This part carries a laser scanner's guard and lets it slide back 1.5 mm on a robot's deck, to trip a switch. Origin: the scanner's axis at the deck's top; y is forward.

- Deck: 2.5 thick, bore 66. Two notches run from x 22.4 to 34.1 on each side, y 14.2 to 20.7. A rear notch is 5.4 wide and starts at y -40.5. A slot spans x 6.5 to 15.5, y -41 to -36.2.
- Guard: three posts, 5 across, at radius 36.3 and 30, 150 and 270 degrees from x. Screws of 2.2 with washers 7 across enter them from under the deck.
- A leaf spring pushes forward with up to 3 N at x 10, y -39.1, z -15.5. The switch's lever lies at the same y, z -10 to -7.
- Scanner head: 60 across. Its view starts at z 2.
- A surrounding well has radius 51.
- Hand load: 50 N down.
- Yearly need: 200,000.

The part is a slide, a post carrier and a switch finger at once, so it is one PC-ABS moulding.

A flat ring, 66 inside and 92 outside, lies on the deck and spreads the hand's load. It is 2 thick, the most that the laser's view allows. After a push it still clears the head by 1.5 and the well by 3.5.

Under each post a boss of 5 passes through a notch. The front bosses meet the notch ends after 1.5 of travel, and the rear one guides with 0.2 on each side. The bosses are 2.7 long in a deck of 2.5. The washers therefore clamp on the bosses and leave 0.2 of play, and the ring can slide.

Collars 1.2 high locate the posts.

A finger, 8 x 2.4, hangs 17.5 through the slot to meet spring and lever. At its root the spring causes 3 x 15.5 / 7.7 = 6 MPa, which is low for this plastic.

The model, in build123d:

```python
"""Turret ring."""

import math
from functools import cache
from build123d import *

ADD = Mode.ADD
CUT = Mode.SUBTRACT
WALL = 2.4
DRAFT = 0.6
PLAY = 0.2
SMALL_CLEAR = 2.4
DECK_Z = 73
DECK_TOP = 75.5
TURRET_Y = 80
RING_R = 46
RING_TOP = 77.5
RING_BORE = 33
POST_R, POST_D, POST_ANGLES = 36.3, 5, (30, 150, 270)
TURRET_FINGER = (7, 15, 40.9, 58)


def polar(r, angle, centre=(0, 0)):
    return centre[0] + r * math.cos(math.radians(angle)), centre[1] + r * math.sin(math.radians(angle))


def discs(d, *points):
    with BuildSketch() as sketch:
        with Locations(*(points or [(0, 0)])):
            Circle(d / 2)
    return sketch.sketch


def rect(x0, x1, y0, y1, r=0):
    with BuildSketch() as sketch:
        with Locations(((x0 + x1) / 2, (y0 + y1) / 2)):
            if r:
                RectangleRounded(abs(x1 - x0), abs(y1 - y0), r)
            else:
                Rectangle(abs(x1 - x0), abs(y1 - y0))
    return sketch.sketch


def outline(points, r=0, grow=0):
    with BuildSketch() as sketch:
        Polygon(*points, align=None)
        if r:
            fillet(sketch.vertices(), r)
        if grow:
            offset(amount=grow, kind=Kind.ARC if r else Kind.INTERSECTION)
    return sketch.sketch


def drafted(sketch, z0, z1, draft=DRAFT, plane=Plane.XY):
    """Solids that have the sketch's size at z0 and narrow toward z1."""
    height, solids = abs(z1 - z0), []
    for face in sketch.faces():
        rim = face.edges()
        if not draft:
            solid = Solid.extrude(face, (0, 0, height))
        elif len(rim) == 1:
            solid = Solid.make_cone(rim[0].radius, rim[0].radius - height * math.tan(math.radians(draft)), height, Plane(rim[0].arc_center, x_dir=(-3, -4, 0)))
        else:
            solid = Solid.extrude_taper(face if face.normal_at().Z > 0 else -face, (0, 0, height), draft)
        solids.append((solid if z1 > z0 else solid.mirror(Plane.XY)).moved(plane.offset(z0).location))
    return solids


def pad(sketch, z0, z1, mode=ADD, draft=DRAFT, plane=Plane.XY):
    """A drafted boss, rib or pocket."""
    add(drafted(sketch, z0, z1, draft, plane), mode=mode)


def plate(sketch, z0, z1, mode=ADD, plane=Plane.XY):
    """A straight extrusion: plates, holes and seats."""
    extrude(plane.offset(min(z0, z1)) * sketch, amount=abs(z1 - z0), dir=plane.z_dir, mode=mode)


def turned(points, mode=ADD, at=(0, 0)):
    """A profile of (radius, z), revolved about the upright axis through at."""
    revolve(Plane((*at, 0), x_dir=(1, 0, 0), z_dir=(0, -1, 0)) * outline(points), Axis((*at, 0), (0, 0, 1)), mode=mode)


POSTS = [polar(POST_R, a) for a in POST_ANGLES]


@cache
def make_turret_ring():
    """It carries the guard and slides on the deck. Here z = 0 is the floor, 75.5 below the deck's top."""
    left, right, rear, foot = TURRET_FINGER
    with BuildPart() as ring:
        turned([(RING_BORE, DECK_TOP), (RING_R, DECK_TOP), (RING_R, RING_TOP - 0.6), (RING_R - 0.6, RING_TOP), (RING_BORE, RING_TOP)])
        plate(discs(POST_D, *POSTS), DECK_Z - PLAY, DECK_TOP)
        seat = POST_D / 2 + 0.1
        for at in POSTS:  # flared feet, which locate the guard's posts
            turned([(seat, RING_TOP), (seat + 0.7, RING_TOP), (seat + 0.55, RING_TOP + 0.5), (seat + 0.5, RING_TOP + 1.2), (seat + 0.05, RING_TOP + 1.2)], at=at)
        plate(discs(SMALL_CLEAR, *POSTS), DECK_Z - PLAY, RING_TOP, CUT)
        pad(rect(left, right, rear - TURRET_Y, rear - TURRET_Y + WALL), DECK_TOP, foot)
    return ring.part


result = make_turret_ring()
```
